A robot's flange stands on a machine table at three points, and each point must be adjustable in height so that the robot can be levelled. Design the adjuster.

The flange is 10 mm thick. From its underside it has an M12 x 1 thread, 6.5 mm deep, and above that a clear way that narrows to a 9 mm hole at the top. Adjustment is from above, through that hole, with the robot in place. The flange must stand 0 to 2 mm off the table. An M6 hold-down bolt then goes down the same hole into the table, with its washer on the flange. It pulls with up to 6 kN, and that must not bend the flange. Clean room, no loose coating. We need 600 a year.

The bolt's pull has to pass straight down through the adjuster, so the adjuster is a hollow screw round the bolt. One hexagon right through it does two jobs: at 7.05 mm across flats it takes a 7 mm key, which passes the 9 mm hole, and it clears the M6 bolt by 0.5 mm per side.

The screw is 6 mm long. Flush, it fits within the thread; at 2 mm proud it still has 3.4 mm of full thread engaged. Inside its 0.6 mm chamfer the foot has 92 − 43 = 49 mm² of metal, so 6 kN presses with about 123 MPa, which 303 stainless bears.

It is drilled and threaded on the bar, parted off, faced and then broached. The through hole lets the broach run out. Passivating adds no layer to the thread.

The model, in FreeCAD:

```python
"""Levelling screw. Set from above with a 7 mm key. The hold-down bolt then passes through it, so that its pull doesn't bend the flange."""

import math

import FreeCAD as App
import Part
from FreeCAD import Vector

JACK_THREAD = (12, 1)
JACK_L = 6
JACK_KEY = 7.05

part = Part.makeCylinder(JACK_THREAD[0] / 2, JACK_L)
part = part.makeChamfer(0.6, [e for e in part.Edges if isinstance(e.Curve, Part.Circle)])

corner_radius = JACK_KEY / 2 / math.cos(math.radians(30))
corners = [
    Vector(corner_radius * math.cos(math.radians(60 * k)), corner_radius * math.sin(math.radians(60 * k)), 0)
    for k in range(6)
]
hexagon = Part.Face(Part.makePolygon(corners + corners[:1]))
part = part.cut(hexagon.extrude(Vector(0, 0, JACK_L)))

result = part
Part.show(result)
```
